Meltwater leaves a cooler through this part, which lines a hole in the foam-filled end wall and takes a screwed plug. From the wall's outer face, the hole is 33 mm wide for 35 mm, then 32 mm to a depth of 46 mm, where a 118° drill point ends it. The wall is 39 mm thick with LDPE skins; beyond it lies a gutter whose floor runs parallel to the hole, 12.8 mm below its axis. Both fall outward by 1°. The plug's shank is 24 mm, with a right-hand groove of 4 mm pitch, 1.6 mm deep and 1.1 mm wide at the root, with 30° flanks. An O-ring of 23 × 2.5 mm sits under its 40 mm flange. No water may reach the foam or stay behind in the gutter, and at least 19 mm of bore must stay clear. We make 4,000 chests a year.

It has to join both skins without a leak, so it is injection moulded in LDPE and spin-welded, with four notches in the flange for the driver. The 44 mm flange welds to the outer face. The inner end is coned to match the drill point and welds in the same spin, but only where the drill bites into the gutter floor, about 74° of the round. Elsewhere the sleeve merely fits the 32 mm hole in the inner skin, and the spin alone would let water reach the foam. So a seam is then welded by hand from inside with LDPE rod, round the sleeve where it leaves the wall and along both its sides to the cone. That is some 90 mm on each chest, and it ends beside the sill, so no bead holds water back.

The bore widens from 24.6 mm at the thread to 25.6 mm inside. Its lowest line there is 12.8 mm below the axis, level with the gutter floor. Toward the thread that line comes 0.5 mm nearer the axis over 42 mm, but the 1° fall takes it down by 0.7 mm, so no sill holds water back.

One turn of thread is enough for a hand-tight plug. It stands 1.6 mm high and leaves 21.4 mm clear. It also stops short by 40°, and that gap faces down to let the last water by. The spin must therefore end at a set angle, which takes a servo-driven welder, with the sleeve put into the driver the same way round each time. With a single turn, two plain cores can meet along its crest and pull straight out.

In the flange's face, a recess 30.5 mm wide and 2 mm deep takes the O-ring. The plug seats on the flange with the ring squeezed by a fifth.

CAD program (CadQuery, mm):

```python
"""Drain sleeve. Origin on the wall's outer face; z points out along the hole, and x points down."""

from math import radians, tan
import cadquery as cq

DRAFT = 1
LEDGE = 342
RIM = 402
MOUTH_L = 526
FLOOR_R = 6
BAY_X = 301
DRAIN_D = 33
THREAD_D = 24
PITCH = 4
THREAD_DEEP = 1.6
THREAD_TIP = 1.1
THREAD_FLANK = 30
THREAD_PLAY = 0.3
THREAD_END, THREAD_GAP = -5, 40  # under the plug's flange; the sleeve has one turn, open by this angle at the bottom to let the water by
SLEEVE_D, SLEEVE_H, GLAND_D, GLAND_H = 44, 5, 30.5, 2  # the plug seats with its ring squeezed by a fifth
DRAIN_TIP = 32
BORE_DRAFT = 0.5
SLOPE, POINT = tan(radians(DRAFT)), tan(radians(31))  # draft, and the point of a 118 degree drill
DRAIN_BORE = THREAD_D + 2 * THREAD_PLAY
DRAIN_WALL = BAY_X - MOUTH_L / 2 + (RIM - LEDGE) * SLOPE
DRAIN_L = DRAIN_WALL + FLOOR_R + 1  # the sleeve's end is welded to the gutter's floor, in the same spin as its flange; a seam from inside, not drawn, closes the rest
RIDGE_Z = SLEEVE_H + THREAD_END - PITCH * (2 - THREAD_GAP / 720)


def turned(profile):
    """A round piece from its (r, z) profile."""
    return cq.Workplane("XZ").polyline(profile).close().revolve(360, (0, 0, 0), (0, 1, 0))


def wound(section, turns):
    """An (r, z) section swept up a right-hand helix of the drain's pitch."""
    helix = cq.Workplane(obj=cq.Wire.makeHelix(PITCH, turns * PITCH, THREAD_D / 2))
    return cq.Workplane("XZ").polyline(section).close().sweep(helix, isFrenet=True)


def thread(tip, turns):
    """The sleeve's thread: a ridge that points inward to the radius tip."""
    back, half = tip + THREAD_DEEP + THREAD_PLAY, THREAD_TIP / 2
    wide = half + (back - tip) * tan(radians(THREAD_FLANK))
    return wound([(tip, -half), (back, -wide), (back, wide), (tip, half)], turns)


r, tip, bore, gland = DRAIN_D / 2, DRAIN_TIP / 2, DRAIN_BORE / 2, SLEEVE_H - GLAND_H
sill = bore + BORE_DRAFT
sleeve = turned([(sill, -DRAIN_L - POINT * (tip - sill)), (tip - 0.1, -DRAIN_L), (tip, -DRAIN_WALL), (r, 0), (SLEEVE_D / 2, 0), (SLEEVE_D / 2 - 0.1, SLEEVE_H),
                 (GLAND_D / 2, SLEEVE_H), (GLAND_D / 2, gland), (bore + 0.1, gland), (bore, RIDGE_Z + PITCH / 2)])
ridge = (
    thread(bore - THREAD_DEEP, 1 - THREAD_GAP / 360)
    .rotate((0, 0, 0), (0, 0, 1), THREAD_GAP / 2)
    .translate((0, 0, RIDGE_Z))
)
# notches that drive the spin weld
notches = (
    cq.Workplane("XY", origin=(0, 0, SLEEVE_H))
    .polarArray(SLEEVE_D / 2, 45, 360, 4)
    .circle(2)
    .extrude(-SLEEVE_H / 2, taper=2 * DRAFT)
)

result = sleeve.union(ridge).cut(notches)
```
